Between a steel post and a rubber bumper we need a piece that lets the post swivel and spreads its push. The post ends in a ball of 10 mm radius, 15.5 mm across where it stops. It presses with up to 3.2 kN and tilts by 18° over the fitter's range of settings.

The bumper's top, with its ridge pressed down, is the datum. It is 26 mm across, with a well of 9 mm at its centre that flares toward the top. On the free bumper the ridge, 19 mm across, stands 3 mm above the datum; the piece presses it down, and so never sits slack. The ball's centre must sit 9.7 mm above the datum. Nothing else holds the piece, so it has to centre itself on the rubber. The joint moves at each step, in a foot that lets water in, and should run a year between greasings. Plan for 1,000 a year.

A greased dish answers the swivel, and a cone below answers the centring. The cap is turned from aluminium 7075-T6 in one chucking, then hard anodised, because the steel ball rubs in it at every step.

The dish has the ball's 10 mm radius and is 16.5 mm wide at its mouth, a little more than the ball's 15.5 mm. Over the ball's face, less the grease hole, 3.2 kN is about 19 MPa.

The body is 4 mm high. Its flat underside bears on the rubber out to 26 mm, and the flank curves in to 19 mm at the top. Under it a cone runs from 19 to 9 mm over 3 mm and settles in the bumper's well. The cone also leaves about 3 mm of metal below the dish at the edge of the grease hole, which would otherwise break through the flat underside. A 5 mm hole through the middle stores silicone grease.

The model, in CadQuery:

```python
"""Bumper cap. The post's ball swivels in its greased dish, and it spreads the load over the whole bumper."""

import math
import cadquery as cq

BALL_R = 10
BUMPER_D, CROWN_D, CROWN_R = 32, 19, 18  # cap and bumper make one dome: its foot, its top, and the radius of its shoulder
CAP_T, CAP_DISH_D = 4, 16.5
CAP_CONE_D, CAP_TIP_D, CAP_CONE_H, CAP_HOLE_D = 19, 9, 3, 5  # the cone centres the cap on the bumper, the hole holds silicone grease
CAP_BALL_Z = CAP_T + math.sqrt(BALL_R**2 - (CAP_DISH_D / 2) ** 2)


def dome_r(under):
    """Radius of the dome that cap and bumper make, so far under its top."""
    centre = BUMPER_D / 2 - CROWN_R
    return centre + math.sqrt(CROWN_R**2 - (DOME_SHOULDER - under) ** 2)


DOME_SHOULDER = math.sqrt(CROWN_R**2 - (CROWN_D / 2 - BUMPER_D / 2 + CROWN_R) ** 2)

cap = (
    cq.Workplane("XZ")
    .moveTo(CROWN_D / 2, CAP_T)
    .lineTo(0, CAP_T)
    .lineTo(0, -CAP_CONE_H)
    .lineTo(CAP_TIP_D / 2, -CAP_CONE_H)
    .lineTo(CAP_CONE_D / 2, 0)
    .lineTo(dome_r(CAP_T), 0)
    .threePointArc((dome_r(CAP_T / 2), CAP_T / 2), (CROWN_D / 2, CAP_T))
    .close()
    .revolve(360, (0, 0, 0), (0, 1, 0))
    .cut(cq.Workplane("XY", origin=(0, 0, CAP_BALL_Z)).sphere(BALL_R))
    .faces("<Z")
    .workplane(origin=(0, 0, 0))
    .hole(CAP_HOLE_D)
)

result = cap
```
